Two links close a gripper's fingers, and the crank that pulls them turns through 107° under a fixed rail with up to 5 N m. From the output bearing's top face (inner ring 28.8 across) at z = 0, the driving hub is 24.98 across and ends at z = 3.2, with four M3 threads at radius 6.75 on the axes and a 2 mm dowel at radius 9.8 and 45°; a fixed plate with a 33 mm hole has its top at z = 0.9, and the rail's underside is at 8.4. The link pivots stand opposite each other at radius 30.5, each an M3 screw through bearings with 4.3 mm inner rings that start at z = 8.1 and pull with up to 55 N; at full opening one arm strikes a block 26 to 29 from the axis with 210 N. Dust is usual, and 300 a year are needed.

Both throws must match, or the fingers close off centre. The hub's bore, the outline and the two pivot threads are therefore milled in one set-up, in 7075 aluminium for strong M3 threads.

Two ears carry the pivots. They are 17.6 wide at the root and taper to a 5.2 radius, with straight flanks that meet the stop squarely. The stop bends a root 3 thick with 210 × 9 = 1890 N mm, only about 12 MPa.

The ears end at z = 7.6, which leaves 0.8 under the rail. Bosses 4.2 across rise from there to 8.1 and touch only the bearings' inner rings.

A 25.03 bore centres the crank on the hub. The screws are countersunk in a centre 6.7 high, so no head comes near the rail. Below, a hub 36 across overlaps the plate's 33 hole with a gap of 0.4 and keeps most dust off the bearing.

CAD program (OpenSCAD, mm):

```openscad
// Crank.

$fn = 192;
eps = 0.01;

PILOT_PLAY = 0.03;
CLEAR_3 = 3.4;
SQUARE = [0, 90, 180, 270];
B6805 = [25, 37, 7, 28.8];
CARRIER_FLANGE_D = 28.5;
CARRIER_FLANGE_H = 1.5;
CARRIER_H = 11.7;
CRANK_R = 30.5;
DISC_D = 40;
HUB_D = 36;
CENTRE_D = 22;
CRANK_SCREW_R = 6.75;
CSK_D = 6;
SLEEVE_H = 1.3;
DISC_Z = 3.4;
DISC_H = 6.4;
CENTRE_H = 6.7;
EAR_H = 7.6;
EAR_TIP_R = 5.2;
EAR_ROOT_W = 17.6;
EAR_STEP_R = 21.5;
EAR_FILLET = 3.2;
WEB_W = [3, 10];  // the low rib from the centre to each ear
WEB_FILLET = 1.6;
CRANK_DOWEL_R = 9.8;
SHIM_D = 4.2;
SHIM_H = 0.5;

CRANK_SEAT = CARRIER_H - CARRIER_FLANGE_H - B6805[2];
DOWEL_SHALLOW = 2.6;
DOWEL_SLIP = 2.05;

pins = [[CRANK_R, 0], [-CRANK_R, 0]];
bore = (B6805[0] + PILOT_PLAY) / 2;
bore_chamfer = 0.3;

module crank_outline() {
    root = sqrt(pow(DISC_D / 2, 2) - pow(EAR_ROOT_W / 2, 2));
    offset(r = -EAR_FILLET) offset(delta = EAR_FILLET)
        union() {
            circle(d = DISC_D);
            for (a = [0, 180])
                rotate(a) hull() {
                    polygon([[0, 0], [root, -EAR_ROOT_W / 2], [root, EAR_ROOT_W / 2]]);
                    translate([CRANK_R, 0]) circle(EAR_TIP_R);
                }
        }
}

// The two sunk fields of the disc, on either side of its centre and ribs.
module crank_fields() {
    inner = [(CENTRE_D - 1) / 2, WEB_W[0] / 2];
    outer = [EAR_STEP_R, WEB_W[1] / 2];
    offset(r = WEB_FILLET) offset(delta = -WEB_FILLET)
        difference() {
            circle(EAR_STEP_R);
            circle(d = CENTRE_D);
            for (a = [0, 180])
                rotate(a)
                    polygon([[inner[0], -inner[1]], [outer[0], -outer[1]], outer, inner]);
        }
}

module disc_and_ears() {
    difference() {
        translate([0, 0, DISC_Z])
            linear_extrude(EAR_H - DISC_Z) crank_outline();
        translate([0, 0, CENTRE_H])
            cylinder(r = EAR_STEP_R, h = EAR_H);
        translate([0, 0, DISC_H])
            linear_extrude(CENTRE_H - DISC_H + eps) crank_fields();
    }
}

// The hub reaches into the disc by eps.
module hub() {
    rotate_extrude()
        polygon([
            [bore, bore_chamfer],
            [bore + bore_chamfer, 0],
            [CARRIER_FLANGE_D / 2, 0],
            [CARRIER_FLANGE_D / 2, SLEEVE_H],
            [HUB_D / 2, SLEEVE_H],
            [HUB_D / 2, DISC_Z + eps],
            [0, DISC_Z + eps],
            [0, CRANK_SEAT],
            [bore, CRANK_SEAT]
        ]);
}

// A countersunk through hole, down from the origin.
module screw_hole() {
    sink_h = (CSK_D - CLEAR_3) / 2;
    translate([0, 0, -CENTRE_H])
        cylinder(d = CLEAR_3, h = CENTRE_H + eps);
    translate([0, 0, -sink_h])
        cylinder(d1 = CLEAR_3, d2 = CSK_D + 2 * eps, h = sink_h + eps);
}

difference() {
    union() {
        disc_and_ears();
        hub();
        for (p = pins)
            translate([p[0], p[1], EAR_H - eps])
                cylinder(d = SHIM_D, h = SHIM_H + eps);
    }
    for (p = pins)
        translate([p[0], p[1], DISC_Z - eps])
            cylinder(d = 3, h = EAR_H);
    for (a = SQUARE)
        rotate(a) translate([CRANK_SCREW_R, 0, CENTRE_H])
            screw_hole();
    rotate(45) translate([CRANK_DOWEL_R, 0, CRANK_SEAT - eps])
        cylinder(d = DOWEL_SLIP, h = DOWEL_SHALLOW + eps);
}
```
